The plastic visor of a sweeping robot is also its front service hatch. Two of these brackets stay on the visor and fix its lower part to the chassis. The datum is the centre of a post's top; sizes are in mm.

- The post is an upright steel tube, 12.7 outside and 8.5 inside. An M6 screw comes up through it from below and stands 8 above its top.
- The visor's inner face is 70 ahead of the post's axis at a height of 36. It leans back by 13.7° going up.
- It is bonded to the bracket through an elastic pad, 30 × 30 × 3, centred at that height.
- With the screw out, visor and bracket must slide off straight forward.
- A hand leans on the visor with 150 N.
- Rain gets in here. 600 are needed a year.

A strip 30 mm wide, as wide as the pad, with a single bend joins post and visor. The foot lies flat on the post's top, with nothing hooked round it, so the visor pulls off forward once the screw is out.

The upright flange leans by the same 13.7° as the visor and stands 3 mm behind it, so the pad has an even thickness. It ends 56 mm above the post, which leaves the whole pad on flat metal above the bend.

A hand's 150 N at 36 mm bends the strip with 5.4 N·m. Beside the nut's hole 21.3 mm of the width remain, so in S235 of 3.04 mm that is 5,400 / 33 = 164 MPa, under the yield of 235.

The foot has an 8.7 mm hole for a press-in M6 nut, set from above: the screw pulls it tighter into the sheet. Powder coat keeps off rust.

CAD program (CadQuery, mm):

```python
"""Visor bracket. It stands on a post that is let into the deck, and is screwed through it from below.

y points forward to the visor, z up; the centre of the post's top is at (0, -70, 96.96).
"""

import math
import cadquery as cq

SHEET = 3.04
BED = 3  # the elastic bond between a shell and steel: it takes up what both are out, and lets the shell grow in the sun
CLINCH_HOLE = 8.7

DECK_TOP = 432
BRACKET_W = 30
VISOR_BRACKET_Z = 565
VISOR_LEAN = 13.7
VISOR_POST = (12.7, 2.1, 100)
VISOR_SCREW = (0, -70)


def leaning(z, height, lean, depth):
    """The point at z, that deep inside a skin, which leans and passes y = 0 at that height."""
    return -depth / math.cos(math.radians(lean)) - (z - height + DECK_TOP) * math.tan(math.radians(lean)), z


top = VISOR_POST[2]
foot = top - SHEET / 2
back = VISOR_SCREW[1] - 14
rise = SHEET / 2 * math.sin(math.radians(VISOR_LEAN))  # the upper end is square to the leaning sheet

outer = leaning(top - SHEET, VISOR_BRACKET_Z, VISOR_LEAN, BED)
outer_end = leaning(foot + 55 + rise, VISOR_BRACKET_Z, VISOR_LEAN, BED)
inner_end = leaning(foot + 55 - rise, VISOR_BRACKET_Z, VISOR_LEAN, BED + SHEET)
inner = leaning(top, VISOR_BRACKET_Z, VISOR_LEAN, BED + SHEET)

# The inside radius of the bend is one thickness
piece = (
    cq.Workplane("YZ")
    .polyline([(back, top - SHEET), outer, outer_end, inner_end, inner, (back, top)])
    .close()
    .extrude(BRACKET_W / 2, both=True)
    .edges(cq.selectors.NearestToPointSelector((0, *inner)))
    .fillet(SHEET)
    .edges(cq.selectors.NearestToPointSelector((0, *outer)))
    .fillet(2 * SHEET)
)

screw_hole = (
    cq.Workplane("XY", origin=(*VISOR_SCREW, top))
    .circle(CLINCH_HOLE / 2)
    .extrude(-SHEET)
)

result = piece.cut(screw_hole)
```
